When a coaxial plug is locked onto its jack, this ring keeps dust and spray out of the joint. Distances are from the flange face it rests on.

- Sits round an 8.0 mm tube; goes on over finger beads of 8.28 mm and must then stay put
- The jack's rim, 8.1 mm inside and 9.6 to 9.7 outside, stops 1.14 to 1.34 mm from the flange
- A sleeve turns round it, with a bore of 10.74 mm at its narrowest; the ring must not rub
- The lock presses the plug home with only about 13 N on the jack that squeezes most; the ring may use up no more than half of that
- -55 to +85 °C, 500 matings
- Fitted by hand, so it should work either way round
- 500,000 a year

Low force over a wide temperature range calls for soft silicone, 30 Shore A, compression moulded.

At 1.5 mm thick the ring is squeezed by 0.16 to 0.36 mm, or 11 to 24 %: always in contact, never crushed. Both faces are fully rounded at 0.6 mm radius, so the rim first meets a narrow line and the force builds slowly. I estimate 2 to 6 N, to be tested. The same shape on both faces means it cannot go on the wrong way round.

The 7.8 mm bore is stretched by 0.2 on the tube, which holds it. The section is 1.2 mm wide, so even stretched the ring leaves about 0.17 mm a side to the sleeve. It bulges into that gap when squeezed, so a test must show that it stays clear. The mould parts at mid-height, where the sides are straight, so flash stays off the sealing faces.

The part in CadQuery (millimetres):

```python
"""Gasket. Both faces are round, so that it gives easily and fits either way."""

import cadquery as cq

GASKET_BORE = 7.8
GASKET_W = 1.2
GASKET_T = 1.5

gasket = (
    cq.Workplane("XZ")
    .moveTo((GASKET_BORE + GASKET_W) / 2, GASKET_T / 2)
    .slot2D(GASKET_T, GASKET_W, 90)
    .revolve(360, (0, 0, 0), (0, 1, 0))
)

result = gasket
```
